Two linings let a lever hoist's screw brake hold 3 t: each is squeezed between a hardened ratchet disc and a steel face up to 76 mm across, and floats on a 41.6 mm boss. At rated load the clamp force is 10.3 kN, and the brake holds only if each lining gives clearly more friction torque than the greased thread that closes it, which needs 3.0 N mm per newton of clamp. The linings slip each time a load is lowered, may wear by 0.5 mm before they are changed, and have to stay dry although the hoist works outdoors; 12,000 are needed a year.

Friction torque per newton of clamp is what counts here, so the ring uses the full 76 mm of the steel faces. With a 42 mm bore its effective radius is 30.3 mm. At a friction of 0.3 that gives 0.3 × 30.3 = 9.1 N mm per newton, three times what the thread needs. The margin depends on dry faces: at a friction of 0.1 it would be gone.

The ring has an area of 3,150 mm², so the clamp presses with 10,300 / 3,150 = 3.3 MPa. The bore has 0.2 mm of play all round on the boss, enough for the disc to float free when the brake opens.

It is 3 mm thick, and 2.5 mm is left when it is due for changing. Both faces are plain and alike, so it can't be fitted the wrong way round.

The material is fibre in phenolic resin, which doesn't melt when the brake slips. It is hot pressed to shape in a simple two-part mould.

CAD program (OpenSCAD, mm):

```openscad
// Friction disc.

$fn = 192;

DISC_D = 76;
DISC_T = 3;
BOSS_D = 42;

eps = 0.01;

bore = BOSS_D;
outside = DISC_D;
length = DISC_T;

difference() {
    cylinder(d = outside, h = length);
    translate([0, 0, -eps])
        cylinder(d = bore, h = length + 2 * eps);
}
```
